A toy triceratops needs a lower jaw that hangs fixed under its head with the mouth ajar. Measured from a point on the centre line of the jaw's rim plane, 27 mm behind its front edge (x across, y back, z up), the skull's underside is about 3 mm above the rim at y -26 and 5 mm at y -10. The skull's own teeth hang lower: one crosses the mouth from y -27.1, where it is 2.4 mm above the rim, to y -24.7, where it is 3.0 mm above it. The skull is about 33 mm wide at the front of the jaw and 49 mm at y 0. It has a slot 4.0 mm wide from y -1.7 to 19.7. Above the slot stand two pairs of posts, 4.2 mm apart, with 2.03 mm cross holes at y 2, z 11.5 and at y 16, z 11. A child may push the jaw sideways with 30 N at y -24, and the toy gets dropped indoors. 60,000 are needed a year.

The jaw has to look solid yet hang from a narrow slot. I mould it in ABS as an open tray, 50 mm long, 32 mm wide and 11.7 mm deep, with 1.8 mm walls. A fin rises from its floor to z 15. It is 3.4 mm thick at the top and widens downward by its draft, so it fits between the posts and nearly fills the slot. At the floor it is 4.0 mm thick, over twice the wall, and if it were solid there, the jaw's underside would sink. So a groove cores it from below, 1.6 mm wide, from y 0 to 18 and up to z 0. Above that the fin stays solid, and may sink on its own sides, deep in the mouth. The groove leaves 1.2 mm on each side, and looks like one more panel line. The sideways push twists the fin with 30 x 33 = 990 N mm, about 8 MPa in those walls, which ABS bears.

Two 2 mm steel pins pass through 2.1 mm holes in the fin. They are 14 mm apart, so the sideways push of 30 N becomes 30 x 40 / 14 = 86 N at the front posts, if the slot's edges take none of it. A closer pair would raise that.

The mould parts at the rim, and side cores form the pin holes. Ten of the twelve teeth are 2.6 mm high, under the skull, and all taper by 8 degrees to leave the mould. At that height the front pair would clear the skull's tooth above it by only 0.01 mm, while the play of the pins lets the jaw's front rise by 0.3 mm. So that pair is 2.2 mm high, which leaves 0.4 mm. The panel line is a 0.35 mm step with an upright wall, so that it leaves the mould too.

The part in FreeCAD (millimetres):

```python
"""Jaw."""

import math
import FreeCAD as App
import Part
from FreeCAD import Vector

DRAFT = 0.7  # of the fin, of its groove and of the panel line's wall
TAPER = math.tan(math.radians(DRAFT))
GEAR_PIN_D = 2
JAW_FACES = (((0, -23.6, -6), (0, -0.19, -0.98)), ((0, 6, -11.6), (0, 0.27, -0.96)), ((0, -27, 0), (0, -0.87, -0.5)), ((0, 23, 0), (0, 0.99, -0.14)),
             ((9, -25, 0), (0.95, -0.22, -0.22)), ((16, 6, 0), (0.97, 0, -0.22)), ((7.2, -24, -4), (0.66, -0.23, -0.71)), ((14.4, 6, -6), (0.72, 0.18, -0.67)))
JAW_TEETH = (-24, -18.5, -13, -7.5, -2)
JAW_LINE, JAW_STEP = ((-6, -0.8), (2.5, -2), (5, -0.8), (9, -1.6), (10, -3), (20, -4.2)), 0.35  # a panel line, drawn as a step that leaves the mould
JAW_PINS, JAW_FIN = ((2, 11.5), (16, 11)), 3.4


def tower(x0, x1, y0, y1, z0, z1, draft):
    """An oblong drawn down from z0 to z1; it widens toward z1 by the draft."""
    out = (z0 - z1) * math.tan(math.radians(draft))
    # a wedge narrows along y, so it is drawn lying down and then turned upright
    wedge = Part.makeWedge(x0, -z0, y0, y0 - out, x0 - out, x1, -z1, y1, y1 + out, x1 + out)
    return wedge.rotated(Vector(0, 0, 0), Vector(1, 0, 0), -90)


def convex(faces, out, low, high=40):
    """A body between flat faces (point, way out) and their mirror images, grown by out, from z = low up."""
    body = Part.makeBox(100, 100, high - low, Vector(-50, -50, low))
    for point, way in faces:
        for side in ((1, -1) if way[0] else (1,)):
            normal = Vector(side * way[0], way[1], way[2]).normalize()
            start = Vector(side * point[0], point[1], point[2]) + normal * out
            outside = Part.makeBox(400, 400, 200, Vector(-200, -200, 0))
            outside.Placement = App.Placement(start, App.Rotation(Vector(0, 0, 1), normal))
            body = body.cut(outside)
    return body


def jaw_line(side):
    """A step whose wall stands upright, and runs out on the jaw's leaning side."""
    def corner(y, z):
        x = min(at[0] - (way[1] * (y - at[1]) + way[2] * (z - at[2])) / way[0] for at, way in JAW_FACES[4:6]) - JAW_STEP
        return Vector(side * x, y, z)

    steps = []
    for a, b in zip(JAW_LINE, JAW_LINE[1:]):
        start, end = corner(*a), corner(*b)
        points = [start + Vector(side * u, 0, v) for u, v in ((0, 0), (2, 0), (2, -3), (-3 * TAPER, -3), (0, 0))]
        steps.append(Part.Face(Part.makePolygon(points)).extrude(end - start))
    return steps


(front, _), (back, _) = JAW_PINS
wall = 1.8
(x, y, _), way = JAW_FACES[4]
teeth = []
for v in JAW_TEETH:
    for side in (-1, 1):
        tooth = tower(-0.5, 0.5, -1.2, 1.2, 2.6, -0.01, 8)
        tooth.rotate(Vector(0, 0, 0), Vector(0, 0, 1), -side * 13)
        tooth.translate(Vector(side * (x - (v - y) * way[1] / way[0] - 1.05), v, 0))
        teeth.append(tooth)
for side in (-1, 1):  # the front pair is lower, to clear the skull's tooth
    teeth.append(tower(-1.2, 1.2, -0.5, 0.5, 2.2, -0.01, 8).translated(Vector(side * 2.6, -26, 0)))

blade = tower(-JAW_FIN / 2, JAW_FIN / 2, front - 3.3, back + 3.3, 15, -12, DRAFT)
blade = blade.cut(Part.makeBox(10, 80, 19, Vector(-5, -40, -20)).cut(convex(JAW_FACES, -wall / 2, -20)))
groove = tower(-0.68, 0.68, front - 2, back + 2, 0, -12, DRAFT)  # cores the fin from below, so that the underside doesn't sink
pins = [Part.makeCylinder((GEAR_PIN_D + 0.1) / 2, 6, Vector(-3, *at), Vector(1, 0, 0)) for at in JAW_PINS]

jaw = convex(JAW_FACES, 0.0, -20, 0)
jaw = jaw.cut(jaw_line(1) + jaw_line(-1)).removeSplitter()
jaw = jaw.cut(convex(JAW_FACES, -wall, -20, 1))
jaw = jaw.multiFuse([blade] + teeth).removeSplitter()
jaw = jaw.cut([groove] + pins).removeSplitter()

result = jaw
Part.show(result)
```
